The front electronics of a spraying drone, under 2 kg with their hood, need a floor that hangs from the front cross member by four M4 screws at 40 and 110 mm either side of the centreline; that screw line on the member's underside is the datum. Forward of it, the floor takes a circuit board's posts at 42 and 84 mm (±80 mm across), a flight controller's dampers at 113 and 161 mm (±46), two stays from the rails at 116 mm (±192.5), an 18 mm cable bush at 173 mm and, 35 mm below the datum, a camera bracket at 193 mm (±20). The hood's inner sides, 206 mm from the centreline and leaning in by 1.5°, are screwed on with M3 at 53 and 118 mm, 23 mm down; 3000 a year are made, for wet outdoor use, by a shop whose deburring drum takes nothing over 400 mm.

Nearly everything here sits on one level, so a flat sheet with bent edges does the work of several brackets. I take 2 mm 5052-H32, cut by laser and bent. It bends without cracking and resists the wet once anodised.

The floor lies 35 mm under the cross member. A stepped flange, 280 mm wide, climbs to the member and stiffens the rear edge. The stays carry the floor further forward, so the flange does not hold the nose alone.

Two side lips, 24 mm high and 90 mm long, lean 1.5° to lie flat against the hood. The outline narrows toward the front. Screws into 2 mm sheet would strip, so the M3 points get 4.2 mm holes for clinch nuts and standoffs.

At 413 mm across the lips the tray is too wide for the drum. Its edges are broken by hand before anodising, so they do not cut leads or fingers.

The part in FreeCAD (millimetres):

```python
"""Nose tray. Floor of the nose, which carries the electronics and the hood.
The origin is the machine's: forward is -y, up is z, and the screw line under the cross member lies at y = -297, z = 466."""

import math
import FreeCAD as App
import Part
from FreeCAD import Vector

FRONT_Y = -262
REAR_Y = 185
RAIL_Z = 496
RAIL_W, RAIL_H, RAIL_OUT = 25, 60, 205
CHORD_OFF = 7  # the screw line lies this far ahead of the cross member's middle
BEAM_OFF = 28
BEAM_YS = (FRONT_Y - BEAM_OFF, 38, REAR_Y + BEAM_OFF)
RAIL_X = RAIL_OUT - RAIL_W / 2
RAIL_LOW = RAIL_Z - RAIL_H / 2
GROMMET_D = 18
HOOD_WALL = 2.4
HOOD_SIDE = 209
HOOD_LOW = 428
HOOD_DRAFT = 1.5
HOOD_SCREW_YS, HOOD_SCREW_Z = (-350, -415), 443
TRAY_T = 2
TRAY_Z = 431
TRAY_SCREW_XS = (-110, -40, 40, 110)
CLINCH_HOLE = 4.2
STAY_FOOT_Y = -413
SIGNAL_BOARD_Y = -360
SIGNAL_HOLES = [(x, y) for x in (-80, 80) for y in (-21, 21)]
PILOT_Y = -434
DAMPERS = [(x, y) for x in (-46, 46) for y in (-24, 24)]
CAMERA_SCREWS = [(-20, -490), (20, -490)]
CLEAR = {3: 3.4, 4: 4.5, 5: 5.5, 6: 6.6, 8: 8.4}
Z = Vector(0, 0, 1)
# sketches in x y, y z and x z; SIDE's offsets run along -y
TOP, END, SIDE = App.Rotation(), App.Rotation(Vector(1, 1, 1), 120), App.Rotation(Vector(1, 0, 0), 90)


def slope(angle):
    return math.tan(math.radians(angle))


def blended(corners):
    """Closed lines through corners (point, radius), with an arc at each corner that has a radius."""
    spans = []
    for k, (p, r) in enumerate(corners):
        if not r:
            spans.append((p,))
            continue
        a = (corners[k - 1][0] - p).normalize()
        b = (corners[(k + 1) % len(corners)][0] - p).normalize()
        half = a.getAngle(b) / 2
        spans.append((p + a * (r / math.tan(half)), p + (a + b).normalize() * (r / math.sin(half) - r), p + b * (r / math.tan(half))))
    edges = []
    for span, after in zip(spans, spans[1:] + spans[:1]):
        if len(span) == 3:
            edges.append(Part.Arc(*span).toShape())
        if (after[0] - span[-1]).Length > 1e-6:
            edges.append(Part.makeLine(span[-1], after[0]))
    return Part.Wire(edges)


def both(half):
    """An outline and its mirror image."""
    return half + [(-x, y) for x, y in half[::-1]]


def pad(plane, points, start, end):
    """A closed outline of points (a, b) or (a, b, corner radius), extruded from start to end."""
    corners = [(plane.multVec(Vector(p[0], p[1], start)), p[2] if len(p) > 2 else 0) for p in points]
    return Part.Face(blended(corners)).extrude(plane.multVec(Vector(0, 0, end - start)))


def holes(points, along, d, depth):
    return [Part.makeCylinder(d / 2, depth, Vector(*p), along) for p in points]


def at_z(points, z):
    return [(x, y, z) for x, y in points]


def hood_side(z, wall=0):
    return HOOD_SIDE - wall - (z - HOOD_LOW) * slope(HOOD_DRAFT)


def hood_screws():
    """Places on the hood's inside, each with the direction that points out."""
    lean = math.radians(HOOD_DRAFT)
    return [(Vector(s * hood_side(HOOD_SCREW_Z, HOOD_WALL), y, HOOD_SCREW_Z), Vector(s * math.cos(lean), 0, math.sin(lean))) for s in (1, -1) for y in HOOD_SCREW_YS]


def strip(points, t=TRAY_T):
    """Section of a bent sheet, whose one face runs through the points and whose thickness lies to the left; inner radii are one thickness."""
    line = [Vector(x, y, 0) for x, y in points]
    ways = [(b - a).normalize() for a, b in zip(line, line[1:])]
    near, far = [], []
    for k, p in enumerate(line):
        a, b = ways[max(k - 1, 0)], ways[min(k, len(ways) - 1)]
        turn, q = a.cross(b).z, p + Z.cross(a + b) * (t / (1 + a.dot(b)))
        near.append((p.x, p.y, 0 if abs(turn) < 1e-6 else 2 * t if turn > 0 else t))
        far.append((q.x, q.y, 0 if abs(turn) < 1e-6 else t if turn > 0 else 2 * t))
    return near + far[::-1]


NOSE_WEB, NOSE_TAB, NOSE_W, NOSE_LIP = BEAM_YS[0] - 32, BEAM_YS[0] + 2, 280, 24
NOSE_PLAN = [(NOSE_W / 2, NOSE_WEB - 8), (196, NOSE_WEB - 8), (196, -436), (160, -472), (70, -512), (42, -532)]
NOSE_LIP_YS = (-428, -338)
NOSE_CABLE_HOLE = (0, -470)


def nose_lip():
    """The left lip's outer face, which leans with the hood."""
    return [(hood_side(z, HOOD_WALL), z) for z in (TRAY_Z, TRAY_Z + NOSE_LIP)]


def nose_flange():
    """The underside of the stepped flange that reaches up to the front beam."""
    return [(NOSE_WEB - 9, TRAY_Z), (NOSE_WEB, TRAY_Z), (NOSE_WEB, RAIL_LOW - TRAY_T), (NOSE_TAB, RAIL_LOW - TRAY_T)]


SIGNAL_POSTS = [(x, y + SIGNAL_BOARD_Y) for x, y in SIGNAL_HOLES]
NOSE_NUTS = [(x, y + PILOT_Y) for x, y in DAMPERS] + [(s * RAIL_X, STAY_FOOT_Y) for s in (-1, 1)]

part = pad(TOP, both(NOSE_PLAN), TRAY_Z, TRAY_Z + TRAY_T)
part = part.fuse(pad(END, strip(nose_flange()), -NOSE_W / 2, NOSE_W / 2)).removeSplitter()
lips = strip([(-x, z) for x, z in nose_lip()[::-1]] + nose_lip())
part = part.fuse(pad(SIDE, lips, -NOSE_LIP_YS[1], -NOSE_LIP_YS[0])).removeSplitter()

cuts = holes([(x, BEAM_YS[0] - CHORD_OFF, RAIL_LOW) for x in TRAY_SCREW_XS], -Z, CLEAR[4], TRAY_T)
cuts += holes(at_z(SIGNAL_POSTS + NOSE_NUTS + CAMERA_SCREWS, TRAY_Z), Z, CLINCH_HOLE, TRAY_T)
cuts += holes([(*NOSE_CABLE_HOLE, TRAY_Z)], Z, GROMMET_D, TRAY_T)
for origin, out in hood_screws():
    cuts += holes([origin + out], -out, CLINCH_HOLE, 4)

result = part.cut(cuts).removeSplitter()
Part.show(result)
```
